This part joins a slicer's food chute to its sliding carriage, and staff take both off for washing without tools. The carriage offers an upright face with a channel 38 mm wide, 5 mm deep at its bottom and 3.2 mm at its top, open at top and bottom and ending 33 mm above an M10 clamping stud on its centreline; a hand knob with a 20 mm washer tightens there. The chute's flat underside is centred 188 mm above the stud and 39 mm out from the channel's floor, rising outward at 35°, with four M6 threads 34 mm apart along the travel and 26 mm up the slope. Someone may push the chute's grip, 262 mm above the stud and 100 mm from it along the travel, toward the machine with 100 N, 35° below the horizontal. Juice and detergent run over it. We need 1,500 a year.

A leg with a sloping flange at its top is a simple shape to cast, so this is A356 from a gravity die, with a clear food-grade coat. Only the leg's inner face and the flange's top are milled.

Two rebates leave a tongue 37.9 mm wide and 5.5 mm deep. It fits the channel with about 0.1 mm of play and touches the floor before the leg's sides touch the carriage. So the tongue sets the chute's direction, and the knob only clamps. The slot for the stud is 11.5 mm wide and open at the foot: slacken the knob, draw the tongue out of the channel and lift.

The leg is 13 mm thick and widens from 46 mm to about 60 mm toward the flange, which is 10 mm thick. Where it leaves the channel, the push bends it with 82 N x 229 mm = 18.8 N m. The 38 mm tongue alone has 1,070 mm³, which gives 18 MPa. As the grip stands 100 mm to the side, the push also twists the leg with 82 N x 100 mm = 8.2 N m, or 5 MPa of shear, and bends it sideways with 57 N x 100 mm = 5.7 N m, or 2 MPa. Together that is about 21 MPa, still little for A356.

The model, in CadQuery:

```python
"""Arm, placed as on the slicer: the stud's axis meets the channel's floor at (367, 370, 85).

x points outward, y along the travel and z up. The front is the leg's inner face.
"""

from math import atan2, cos, degrees, radians, sin, tan
import cadquery as cq

LEAN, KNIFE_AT = 35, cq.Vector(180, 380, 273)
Y = cq.Vector(0, 1, 0)
N = cq.Vector(cos(radians(LEAN)), 0, sin(radians(LEAN)))
V = cq.Vector(-sin(radians(LEAN)), 0, cos(radians(LEAN)))
K = cq.Plane(origin=KNIFE_AT, xDir=Y, normal=N)
DRAFT, STOCK = 1.5, 1.5  # of the castings; stock lies on their machined faces
ARM_X, ARM_Y, ARM_W, ARM_T, TONGUE, CLAMP_Z, PAD_V, PAD_N = 367, 370, 46, 13, (38, 5.5), 85, -130, (138, 212)
ARM_SCREWS = [(u, n) for u in (-17, 17) for n in (172, 198)]


def at(u, v, n):
    return K.toWorldCoords((u, v, n))


def xz(v, n):
    return at(0, v, n).x, at(0, v, n).z


ARM_FOOT, ARM_FLANGE, REBATE_W, REBATE_END = CLAMP_Z - 40, 10, 14, 122
REBATE_Y = (TONGUE[0] + REBATE_W) / 2 - 0.06


def knee(x, v):
    return x, KNIFE_AT.z + (v + (x - KNIFE_AT.x) * sin(radians(LEAN))) / cos(radians(LEAN))


# half of the front view's rounds: centre, radius, 1 if hollow or -1 if not, first and last angle
FLARE = degrees(atan2(30 - ARM_W / 2, 225 - 150))
RUN = 60 * tan(radians(FLARE / 2))
ROUNDS = [
    (5.75 - 4.5, CLAMP_Z + 5 - 4.5, 4.5, 1, 90, 0),
    (5.75 + 4.5, ARM_FOOT + 4.5, 4.5, -1, 180, 270),
    (ARM_W / 2 - 4.5, ARM_FOOT + 4.5, 4.5, -1, 270, 360),
    (ARM_W / 2 + 60, 150 - RUN, 60, 1, 180, 180 - FLARE),
    (30 - 60, 225 + RUN, 60, -1, -FLARE, 0),
]


def front(depth):
    """The casting's outline, seen from the front, at that depth behind its face."""
    inset = depth * tan(radians(DRAFT))
    half = []
    for y, z, radius, hollow, first, last in ROUNDS:
        r = radius + hollow * inset
        angles = [radians(a) for a in (first, (first + last) / 2, last)]
        half.append([(y + r * cos(a), z + r * sin(a)) for a in angles])
    mirrored = [[(-y, z) for y, z in arc[::-1]] for arc in half[::-1]]

    outline = cq.Workplane("YZ", origin=(ARM_X - STOCK + depth, ARM_Y, 0)).moveTo(inset - 30, 320)
    for start, middle, end in mirrored + half:
        outline = outline.lineTo(*start).threePointArc(middle, end)
    return outline.lineTo(30 - inset, 320).close().val()


# the side view, with the front and the pad machined
under = PAD_V - ARM_FLANGE
tip = PAD_N[1] - 9 * ARM_FLANGE / (ARM_FLANGE + STOCK)
inner = knee(ARM_X + ARM_T, under)
section = (
    cq.Workplane("XZ", origin=(0, ARM_Y + 60, 0))
    .polyline([
        (ARM_X, ARM_FOOT - 5),
        (ARM_X + ARM_T, ARM_FOOT - 5),
        inner,
        xz(under, PAD_N[1]),
        xz(PAD_V, tip),
        knee(ARM_X, PAD_V),
    ])
    .close()
    .extrude(120)
    .edges(cq.selectors.NearestToPointSelector((inner[0], ARM_Y, inner[1])))
    .fillet(20)
)

casting = cq.Workplane(obj=cq.Solid.makeLoft([front(0), front(80)], True))

# two rebates leave a tongue that fits the carriage's channel
rebates = (
    cq.Workplane("YZ", origin=(ARM_X, ARM_Y, 0))
    .pushPoints([(-REBATE_Y, 0), (REBATE_Y, 0)])
    .slot2D(2 * REBATE_END + REBATE_W, REBATE_W, 90)
    .extrude(TONGUE[1])
)

screw_holes = (
    cq.Workplane(cq.Plane(origin=at(ARM_Y - KNIFE_AT.y, PAD_V, 0), xDir=Y, normal=V * -1))
    .pushPoints(ARM_SCREWS)
    .circle(6.6 / 2)
    .extrude(11)
)

result = section.intersect(casting).cut(rebates).cut(screw_holes)
```
